An electric actuator raises a mower's cutting deck by turning a cross shaft. This part passes the pull to the shaft.

Datum: the shaft's axis.

- The shaft is a steel tube, 25 mm outside, and the part is welded to it.
- The actuator's 10 mm pin works at 85 mm radius. Two of these parts straddle its rod eye.
- The actuator only lifts. When the deck rides over a hump, the shaft must be free to turn 18 degrees further without moving the pin. The actuator can swing slightly on its far end.
- Stalled, the actuator pulls 1,200 N, shared by the two.
- It works above a mowing deck, in damp and clippings.
- 1,200 a year.

A pull in one plane suits a flat plate. I laser-cut 3 mm S235 and tumble it, since the pin slides along a cut edge.

The free travel is a slot, 10.3 mm wide and 26.6 mm between its end centres, which is the chord of 18 degrees at 85 mm. A straight slot brings the pin only 1 mm nearer the shaft at mid-travel, and the actuator's swing takes that up. In normal lifting the pin bears on one end of the slot, behind which 5.8 mm of metal remains.

The root is rounded at 21 mm radius round a 25.3 mm hole, with room for a weld. Each plate takes 600 N. At 20 mm from the axis it is at least 38 mm wide, and 600 × 65 / (3 × 38² / 6) is 54 MPa.

The model, in CadQuery:

```python
"""Lever."""

from math import acos, atan2, cos, hypot, radians, sin
import cadquery as cq

PLATE = 3
LEVER_L = 85
LEVER_TIP_R = 11
FLOAT = 18  # degrees of slot in the levers: the actuators only lift, and the deck rides 50 up over a hump
TUBE_D = 25
PIN_HOLE = 10.3


def wrap(circles):
    """The taut outline round (u, v, radius) circles, taken anticlockwise; a negative radius is a hollow corner."""
    runs = []
    for (u, v, r), (p, q, s) in zip(circles, circles[1:] + circles[:1]):
        a = atan2(q - v, p - u) - acos((r - s) / hypot(p - u, q - v))
        runs.append(((u + r * cos(a), v + r * sin(a)), (p + s * cos(a), q + s * sin(a))))
    outline = cq.Workplane("XY").moveTo(*runs[0][0])
    for (_, end), (following, _) in zip(runs, runs[1:] + runs[:1]):
        outline = outline.lineTo(*end).tangentArcPoint(following, relative=False)
    return outline.close()


ends = [(LEVER_L * cos(radians(turn)), LEVER_L * sin(radians(turn))) for turn in (0, FLOAT)]
(x0, y0), (x1, y1) = ends

result = (
    wrap([(0, 0, 21), *((x, y, LEVER_TIP_R) for x, y in ends)])
    .moveTo(0, 0)
    .circle(TUBE_D / 2 + 0.15)
    .moveTo((x0 + x1) / 2, (y0 + y1) / 2)
    .slot2D(hypot(x1 - x0, y1 - y0) + PIN_HOLE, PIN_HOLE, 90 + FLOAT / 2)
    .extrude(PLATE / 2, both=True)
)
```
